Receives one plug-in pin on a radio's panel and connects it to the wiring below.

- Pin: 3.2 mm, 15 mm long, split. A bulge near the tip measures 3.38 mm and must be squeezed to grip; the top 2 mm of the pin is not split.
- Datum: top of the panel, which is 5 mm phenolic laminate with a reamed 4.00 mm hole.
- Below the panel: a 0.5 mm solder tag with a 3.2 mm hole, and an M3 nut 2.4 mm high.
- The plug's underside rests on the socket, 19 mm above the panel.
- Nearest other socket: 10.3 mm between centres.
- Carries up to 0.06 A, or 80 V. Pins are pushed in and pulled out by hand, often at a slight angle.
- Dry indoor air.
- 3,600 a year.

The pin needs a smooth bore that squeezes its bulge a little, and a body that stays put when the nut is tightened. Free-cutting brass bar does both. It is turned from both ends, reamed and nickel plated.

The bore is 3.3 mm, which closes the 3.38 mm bulge by 0.08 mm. It is 16 mm deep, so the 15 mm pin never bottoms, and 3 mm of solid metal remains below it. All of it lies above the panel, because a 3.3 mm bore would leave almost nothing of a shank that fits a 4 mm hole. A 60 degree mouth opens to 6 mm. It guides a slanted pin, and at 2.3 mm deep it also clears the unsplit root.

The body is 7 mm across, which leaves 3.3 mm of air to the next one. Below it a knurled shank of 4.08 mm presses into the panel and resists the nut's torque; an M3 thread follows.

The part in CadQuery (millimetres):

```python
"""Socket. Takes one pin of a B4 valve base."""

from math import radians, sqrt, tan
import cadquery as cq

PITCH = {3: 0.5, 4: 0.7, 5: 0.8, 8: 1.25}
SHANK_D, SHANK_L, SHANK_TIGHT = {3: 4, 4: 5, 5: 6}, 4, 0.08  # knurled shanks of posts and sockets, by their thread
STUD_L = 12
SOCKET_D, SOCKET_H, SOCKET_DEPTH, MOUTH_D, MOUTH_ANGLE = 7, 19, 16, 6, 60
B4_BORE = 3.3


def turned(*corners):
    """A body of revolution about z through corners (diameter, z)."""
    points = [(0, corners[0][1]), *[(d / 2, z) for d, z in corners], (0, corners[-1][1])]
    return cq.Workplane("XZ").polyline(points).close().revolve(360, (0, 0, 0), (0, 1, 0))


def stud(d, root, tip):
    """A threaded end with its chamfer."""
    return turned((d, root), (d, tip + 0.7 * PITCH[d]), (d - 1.4 * PITCH[d], tip))


def knurl(d, z0, z1, teeth, depth=0.25):
    return (
        cq.Workplane("XY", origin=(0, 0, z0))
        .polarArray(d / 2, 0, 360, teeth)
        .polygon(4, depth * 1.41 * sqrt(2))
        .extrude(z1 - z0)
    )


def knurled_stud(d, length):
    """A stud below a knurled shank, which is pressed into the laminate: it places the piece and keeps it from turning."""
    across = SHANK_D[d] + SHANK_TIGHT
    return (
        turned((across, 0), (across, 0.6 - SHANK_L), (across - 0.6, -SHANK_L))
        .cut(knurl(across, -SHANK_L, -1, 4 * SHANK_D[d] + 2))
        .union(stud(d, -SHANK_L, -length))
    )


bore = B4_BORE
throat = SOCKET_H - (MOUTH_D - bore) / 2 / tan(radians(MOUTH_ANGLE / 2))

result = (
    cq.Workplane("XY")
    .circle(SOCKET_D / 2)
    .extrude(SOCKET_H)
    .union(knurled_stud(3, STUD_L))
    .cut(turned((bore, SOCKET_H - SOCKET_DEPTH), (bore, throat), (MOUTH_D, SOCKET_H)))
)
```
